A robot arm in a slide stainer hangs from one horizontal profile rail, 940 mm long and 20 mm wide, and the rail needs a flat, straight face and an edge to set its height, although the frame behind it, a 2 mm sheet wall on a 40 × 40 × 5 mm tube, is distorted by welding. From the rail's centre, its 16 M5 screws sit at 60 mm pitch and pass through to the tube; two rubber buffers, 10 mm across with M3 studs 5 mm long, stand 473.75 mm to either side and 16 mm above the centre line, and the wall has 3.4 mm holes behind their studs. The carriage is 44 mm wide and runs 4.6 mm clear of the rail's base plane, and the arm loads the rail with about 15 N·m; 200 seats a year.

A rail bolted straight to a welded frame would take on the frame's distortion, so the seat gets its accuracy last. A 40 × 6 mm flat bar of S235, which welds easily to the frame, is welded on first and then milled. The cut takes off 2 mm and leaves 4 mm.

The cut stops short of the lower edge and leaves a shoulder 6 mm wide and 2 mm high. The rail rests against it, so face and shoulder together set depth and height in one set-up. The carriage passes 2.6 mm above the shoulder.

Above the rail the face runs on for 14 mm, which gives the buffers a full seat. They also set the length: their outer edges lie 478.75 mm from the centre, and the seat reaches 485 mm, or 970 mm in all. Their M3 threads are cut in the 4 mm of steel, and the last 1 mm of each stud ends in the wall's hole. The rail's screws pass through 5.5 mm holes, so that the shoulder, not the screws, places the rail.

The model, in FreeCAD:

```python
"""Rail seat. The origin is the rail's centre, on the milled face; y points up and z out of the wall, toward the rail."""

import FreeCAD as App
import Part
from FreeCAD import Vector

COLUMNS = [-480 + 170 * k for k in range(6)]
SPARE = 5
X_ENDS = (COLUMNS[0] - SPARE, COLUMNS[-1] + SPARE)
X_GUIDE = (940, 20, 17.5, 60, 6, 9.5, 8.5), (77.5, 44, 30, 4.6, 36, 32, 5, 6)
SEAT_L, SEAT_W, SEAT_BAR, SEAT_T, SEAT_OFF = 970, 40, 6, 4, 4
BOTH = (-1, 1)


def rail_seats(guide):
    length, _, high, pitch, _, _, sink = guide[0]
    n = int((length - 20) / pitch) + 1
    return [Vector(pitch * (k - (n - 1) / 2), 0, high - sink) for k in range(n)]


X_BUFFERS = [Vector(s * (X_ENDS[1] - X_ENDS[0] + X_GUIDE[1][0] + 10) / 2, 16, 0) for s in BOTH]


def block(x0, x1, y0, y1, z0, z1):
    return Part.makeBox(x1 - x0, y1 - y0, z1 - z0, Vector(x0, y0, z0))


def holes(d, places, depth=12):
    return [Part.makeCylinder(d / 2, depth, p, Vector(0, 0, -1)) for p in places]


seat = Part.makeBox(SEAT_L, SEAT_W, SEAT_BAR, Vector(-SEAT_L / 2, SEAT_OFF - SEAT_W / 2, -SEAT_T))
seat = seat.cut(block(-SEAT_L, SEAT_L, -X_GUIDE[0][1] / 2, SEAT_W, 0, SEAT_BAR))
seat = seat.cut(holes(5.5, rail_seats(X_GUIDE), 20) + holes(3, X_BUFFERS))

result = seat
Part.show(result)
```
